In a robot's wrist, a small bevel gear's depth of mesh is set by how far its bearing housing stands off the wrist's ear, and this part sets that distance. The gap is 0.5 mm at mid-tolerance and differs from wrist to wrist, while the mesh must end up with 0.02 mm of backlash. The ear is 56 mm across. A 26 mm spigot passes through the gap on its centre, and so do four M4 screws on a 44 mm circle, which clamp the joint. One goes into each of 600 wrists a year.

The thickness does the work, so the part is a plain flat ring, 0.5 mm thick at the middle size and kept in a range of thicknesses. The fitter picks one after trying the mesh.

It covers the ear's full 56 mm face. Loose washers under the screws could differ and tilt the housing, and with it the gear; one sheet keeps the stand-off equal all round.

301 spring steel comes rolled to close thickness. It is hard enough not to yield under the clamped joint, and it does not rust in storage.

Laser cutting suits a thin outline with five holes, and one program serves every thickness. It leaves a burr along the lower edges, which would add to the stand-off and could tilt the housing, so all edges are deburred flush with the faces before the shim is measured and sorted. The 26.2 mm bore clears the spigot by 0.1 mm all round, and four 4.5 mm holes pass the screws, so the shim cannot wander once fitted.

CAD program (build123d, mm):

```python
"""Cartridge shim."""

import math
from collections import namedtuple
from build123d import *

SHIM = 0.5  # thickness at the middle size
CORNERS = (45, 135, 225, 315)
NEAR_EAR_R = 28
CARTRIDGE_CIRCLE = 44


def polar(r, degrees):
    return r * math.cos(math.radians(degrees)), r * math.sin(math.radians(degrees))


def frame(u0, u1, v0, v1, r=0):
    return [(u0, v0, r), (u1, v0, r), (u1, v1, r), (u0, v1, r)]


def rounds(nodes, inset=0):
    """An anticlockwise outline as its rounds: (start, middle, end, radius), joined by straight lines."""
    wrap = [n[2] if len(n) > 3 else 0 for n in nodes]
    heading = [math.atan2(b[1] - a[1], b[0] - a[0]) + math.asin((ra - rb) / math.dist(a[:2], b[:2]))
               for a, b, ra, rb in zip(nodes, nodes[1:] + nodes[:1], wrap, wrap[1:] + wrap[:1])]
    result = []
    for k, node in enumerate(nodes):
        into, u, v = heading[k - 1], node[0], node[1]
        turn = (heading[k] - into) % math.tau if wrap[k] else (heading[k] - into + math.pi) % math.tau - math.pi
        r = wrap[k]
        if not r:
            r = math.copysign(node[2], turn) if len(node) > 2 else 0
            if r * turn <= inset * turn or not r:
                r = inset
            u, v = u - r * math.sin(into + turn / 2) / math.cos(turn / 2), v + r * math.cos(into + turn / 2) / math.cos(turn / 2)
        r -= inset
        result.append((*[(u + r * math.sin(into + turn * t), v - r * math.cos(into + turn * t)) for t in (0, 0.5, 1)], r))
    return result


def outline(nodes, inset=0):
    parts, edges = rounds(nodes, inset), []
    for (start, middle, end, r), following in zip(parts, parts[1:] + parts[:1]):
        if r:
            edges.append(Edge.make_three_point_arc(start, middle, end))
        if math.dist(end, following[0]) > 1e-6:
            edges.append(Edge.make_line(end, following[0]))
    return Face(Wire(edges))


CLEARANCE = {3: 3.4, 4: 4.5, 5: 5.5, 6: 6.6, 8: 9, 10: 11}
Plate = namedtuple("Plate", "nodes holes openings t")


def sized(points, d):
    return [(u, v, d) for u, v in points]


def disc(d):
    return frame(-d / 2, d / 2, -d / 2, d / 2, d / 2)


CARTRIDGE_SCREWS = [polar(CARTRIDGE_CIRCLE / 2, a) for a in CORNERS]
CARTRIDGE_SHIM = Plate(disc(2 * NEAR_EAR_R), [*sized(CARTRIDGE_SCREWS, CLEARANCE[4]), (0, 0, 26.2)], [], SHIM)
plate = CARTRIDGE_SHIM

with BuildPart() as sheet:
    with BuildSketch():
        add(outline(plate.nodes))
        for u, v, d in plate.holes:
            with Locations((u, v)):
                Circle(d / 2, mode=Mode.SUBTRACT)
        for opening in plate.openings:
            add(outline(opening), mode=Mode.SUBTRACT)
    extrude(amount=plate.t)

result = sheet.part
```
